A coil spring throws off a drone's tail cone at the end of the flight, and something must keep that spring straight and guide the cone until the spring has run out. Measured forward from the cone's 3 mm end ring, which has a 9 mm hole on the spring's axis, the spring is squeezed to 120 mm against a fixed seat 6 mm thick with a 21 mm hole. The spring is 22 mm wide inside, 260 mm long when free, and pushes with 250 N; there are two to an aircraft, so 14 a year, and they must slide freely at −60 °C.

Free, the spring is about nine times as long as it is wide, so without a core it would buckle sideways. A plain round rod inside it is enough, fixed to the cone and sliding through the seat.

At 20 mm in diameter it has 1 mm all round in the spring and 0.5 mm in the seat, so it can tilt a little without jamming. The length follows from the stroke. The spring pushes for 260 − 120 = 140 mm. A rod of 280 mm leaves the seat only after 160 mm, so it still guides when the push ends.

The spring bears on the ring and not on the rod, which therefore carries only side loads. 6061-T6 bar is strong enough and light. It is sawn to length, and anodising gives it a hard surface to slide on. One end is tapped M8, 16 mm deep, for a screw through the ring.

CAD program (OpenSCAD, mm):

```openscad
// Ejector rod.
// Keeps its spring straight, and guides the cone until the spring has run out.

$fn = 96;

ejector_rod = [20, 280];  // diameter, length
eps = 0.01;

// A blind tapped hole with the drill's run-out.
module tapped(size, pitch, depth) {
    core = size - pitch;
    drilled = depth + 3 * pitch;
    point = core / 2 / tan(59);

    rotate_extrude()
        polygon([
            [0, -eps],
            [size / 2, -eps],
            [size / 2, depth],
            [core / 2, depth],
            [core / 2, drilled],
            [0, drilled + point]
        ]);
}

module make_ejector_rod() {
    diameter = ejector_rod[0];
    length = ejector_rod[1];

    difference() {
        cylinder(d = diameter, h = length);
        tapped(8, 1.25, 16);
    }
}

make_ejector_rod();
```
